Please design the pinion shaft for a robot's fifth axis. A coupling drives it with 10 N m, 26 N m peak, at up to 4360 rpm.

Datum: the front face of its front bearing. Both bearings are 20 x 42 x 12 mm. The front one lies from 0 to 12 mm behind the datum, the rear one from 52 to 64. A 20 mm shaft seal follows at 68 to 75. The coupling's keyed 19 mm bore reaches from 83 to 108.

Ahead of the datum, from 7 to 25 mm, is the wheel: 62 teeth, module 2, 20 degrees, its axis 84 mm away. The finished unit is pushed in from behind through a 54 mm bore, and the pinion turns in a 51 mm room. The gears run in oil. The bearings must also hold the shaft endwise. 300 a year.

Centre distance and module give 2 x 84 / 2 - 62 = 22 teeth, 48 mm over the tips, which passes the bore and the room. Teeth and shaft are one piece of 16MnCr5, turned, hobbed and case-hardened, so no joint is needed in front of the bearing.

The teeth are 20 mm wide, 1 mm more than the wheel at each side. At 26 N m they push with 26 / 0.022 = 1180 N, or 1260 N with the separating force. As the pinion overhangs, the front bearing carries 1260 x 74 / 52 = 1790 N. At the 20 mm journal's shoulder the bending is only 26 MPa.

A 26 mm collar bears on the front bearing, and a circlip groove behind the rear one keeps the shaft from moving forward. The journal is 20.01 mm for a tight fit on the inner rings. It is ground after hardening, as the quench warps it by more than the fit allows, and the seal's lip needs a ground face too. Behind the seal it steps down to 19 mm, with a 6 mm keyseat for the coupling. This stub is ground along with the journal, as the coupling's bore fits it just as closely.

CAD program (build123d, mm):

```python
"""J5 pinion. z = 0 is the step between the coupling's stub and the journal, 78 mm behind the brief's datum; z runs forward, to the teeth."""

import math
from typing import NamedTuple
from build123d import *

LEAD = 0.5
BACKLASH = 0.08
KEYS = {12: (4, 4, 2.5), 19: (6, 6, 3.5), 30: (8, 7, 4), 35: (10, 8, 5), 40: (8, 7, 4)}  # DIN 6885 width, height and depth by shaft; only 19 is used here, and the key for 40 is two sizes smaller than standard
CIRCLIPS = {20: (19, 1.3, 1.2, 23.5), 40: (37.5, 1.85, 1.75, 45.5), 80: (83.5, 2.65, 2.5, 72)}  # DIN 471 and 472: groove, its width, thickness, mean free edge


class Motor(NamedTuple):
    frame: float
    length: float
    flange: float
    pilot: float
    circle: float
    screw: int
    shaft: float
    shaft_length: float
    brake: float
    cap: float
    relief: float


SMALL_MOTOR = Motor(110, 272, 14, 95, 130, 8, 19, 30, 50, 32, 19)  # 10 N m, 26 N m peak, 4500 rpm
WRIST_MODULE, WRIST_TEETH, WRIST_GEAR_W = 2, (22, 62), 18
J5_WHEEL_X, J4_WHEEL_X = -413, -387
PINION_STUB = 30
BEARINGS = {"6003": (17, 35, 10), "6004": (20, 42, 12), "6010": (50, 80, 16), "6201": (12, 32, 10), "6908": (40, 62, 12), "NJ1010": (50, 80, 16)}
CARTRIDGE_X = (-495, -420)
PINION_SPAN = 52


def up(x=0, y=0, z=0):
    return Plane((x, y, z), (1, 0, 0), (0, 0, 1))


def polar(r, angle, centre=(0, 0)):
    return centre[0] + r * math.cos(math.radians(angle)), centre[1] + r * math.sin(math.radians(angle))


def outline_of(points, at=Plane.XY):
    """A polygon's sketch; a third number rounds that corner."""
    area = sum(a[0] * b[1] - a[1] * b[0] for a, b in zip(points, [*points[1:], points[0]]))
    with BuildSketch(at) as sketch:
        Polygon(*[p[:2] for p in points[::1 if area > 0 else -1]], align=None)
        for p in points:
            if len(p) > 2:
                fillet(sketch.vertices().sort_by_distance((*p[:2], 0))[0], p[2])
    return sketch.sketch


def turned(profile, at=Plane.XY, mode=Mode.ADD):
    """Revolves (radius, height) points about the normal of a plane."""
    revolve(outline_of(profile, Plane(at.origin, at.x_dir, -at.y_dir)), Axis(at.origin, at.z_dir), mode=mode)


def slot(a, b, r, at, amount, mode=Mode.ADD, taper=0):
    with BuildSketch(at) as section:
        SlotCenterPoint(((a[0] + b[0]) / 2, (a[1] + b[1]) / 2), b, 2 * r)
    extrude(section.sketch, amount, dir=at.z_dir, taper=taper, mode=mode)


class Round(NamedTuple):
    """A turned piece along z: (radius, z) points of its outside and of its bore, both with z rising."""
    outside: list
    inside: list = []


def steps(start, *lands, bore=False, chamfer=LEAD):
    """The outline of (diameter, end) lands from start on, with a chamfer on each edge that stands out."""
    way, points = -1 if bore else 1, []
    for k, (d, end) in enumerate(lands):
        r, before, after = d / 2, lands[k - 1][0] if k else None, lands[k + 1][0] if k + 1 < len(lands) else None
        first, last = (d > 0 and (other is None or way * (d - other) > 3 * chamfer) for other in (before, after))
        points += [(r - way * chamfer, start), (r, start + chamfer)] if first else [(r, start)]
        points += [(r, end - chamfer), (r - way * chamfer, end)] if last else [(r, end)]
        start = end
    return points


def lathed(shape, at=Plane.XY):
    inside = shape.inside or [(0, shape.outside[0][1]), (0, shape.outside[-1][1])]
    points = [*shape.outside, *inside[::-1]]
    while points[0][0] == points[-1][0] == 0 or (len(points) > 3 and points[-1][0] == points[-2][0] == points[-3][0] == 0):
        points.pop(-1 if points[0][0] == 0 else -2)
    turned([p for k, p in enumerate(points) if p != points[k - 1]], at)


class Keyseat(NamedTuple):
    """The seat of a parallel key in a shaft along z, on its +x side."""
    d: float
    start: float
    length: float

    @property
    def width(self):
        return KEYS[self.d][0]

    @property
    def floor(self):
        return self.d / 2 - KEYS[self.d][2]

    @property
    def at(self):
        return Plane((self.floor, 0, self.start + self.length / 2), (0, 0, 1), (1, 0, 0))


def key(seat, at=None, mode=Mode.ADD):
    run = (seat.length - seat.width) / 2
    slot((-run, 0), (run, 0), seat.width / 2, at or seat.at, KEYS[seat.d][1], mode)


class Teeth(NamedTuple):
    module: float
    count: int
    start: float
    width: float
    backlash: float = BACKLASH

    @property
    def tip_d(self):
        return self.module * (self.count + 2)


def cut_teeth(teeth):
    """Cuts 20 degree involute gaps into a blank; a tooth stands on +x."""
    m, z = teeth.module, teeth.count
    pitch_r, root_r, out_r = m * z / 2, m * (z / 2 - 1.25), m * (z / 2 + 1.2)
    base_r = pitch_r * math.cos(math.radians(20))
    involute = lambda r: math.tan(a := math.acos(min(base_r / r, 1))) - a
    half_gap = lambda r: math.degrees((math.pi * m / 2 + teeth.backlash) / (2 * pitch_r) - involute(pitch_r) + involute(r))
    radii = [max(base_r, root_r) + (out_r - max(base_r, root_r)) * k / 4 for k in range(5)]
    with BuildSketch() as gap:
        with BuildLine():
            for way in (1, -1):
                Spline([polar(r, way * half_gap(r)) for r in radii])
                if root_r < base_r:
                    Line(polar(root_r, way * half_gap(root_r)), polar(base_r, way * half_gap(base_r)))
            for r in (root_r, out_r):
                Line(polar(r, half_gap(r)), polar(r, -half_gap(r)))
        make_face()
    with BuildSketch(up(z=teeth.start)) as gaps:
        with PolarLocations(0, z, 180 / z):
            add(gap.sketch)
    extrude(gaps.sketch, teeth.width, dir=(0, 0, 1), mode=Mode.SUBTRACT)


def circlip_groove(d, end):
    """The corners of a groove in a shaft; its clip stands behind what begins at end."""
    groove, width = CIRCLIPS[round(d)][:2]
    return [(d / 2, end - width), (groove / 2, end - width), (groove / 2, end), (d / 2, end)]


def gear_blank(teeth):
    return teeth.tip_d, teeth.start + teeth.width


PINION_SHOULDER = CARTRIDGE_X[0] - 3
PINION_BEARING_X = [CARTRIDGE_X[1] - BEARINGS["6004"][2] - back for back in (0, PINION_SPAN)]
J4_PINION_TEETH, J5_PINION_TEETH = (Teeth(WRIST_MODULE, WRIST_TEETH[0], x - 1 - PINION_SHOULDER, WRIST_GEAR_W + 2) for x in (J4_WHEEL_X, J5_WHEEL_X))


def wrist_pinion(teeth):
    """J5's front bearing carries 690 N at 10 N m, and 1790 N at the peak; a circlip behind the rear one holds the pinion in."""
    stub, journal, shoulder = SMALL_MOTOR.shaft + 0.01, BEARINGS["6004"][0] + 0.01, CARTRIDGE_X[1] - PINION_SHOULDER
    return Round([*steps(-PINION_STUB, (stub, 0))[:2], (stub / 2, 0), (journal / 2, 1.5), *circlip_groove(journal, PINION_BEARING_X[1] - PINION_SHOULDER), (journal / 2, shoulder),
                  *steps(shoulder, (26, teeth.start), gear_blank(teeth))])


PINION_KEYSEAT = Keyseat(SMALL_MOTOR.shaft, 2 - PINION_STUB, 22)
teeth = J5_PINION_TEETH

with BuildPart() as pinion:
    lathed(wrist_pinion(teeth))
    key(PINION_KEYSEAT, mode=Mode.SUBTRACT)
    cut_teeth(teeth)

result = pinion.part
```
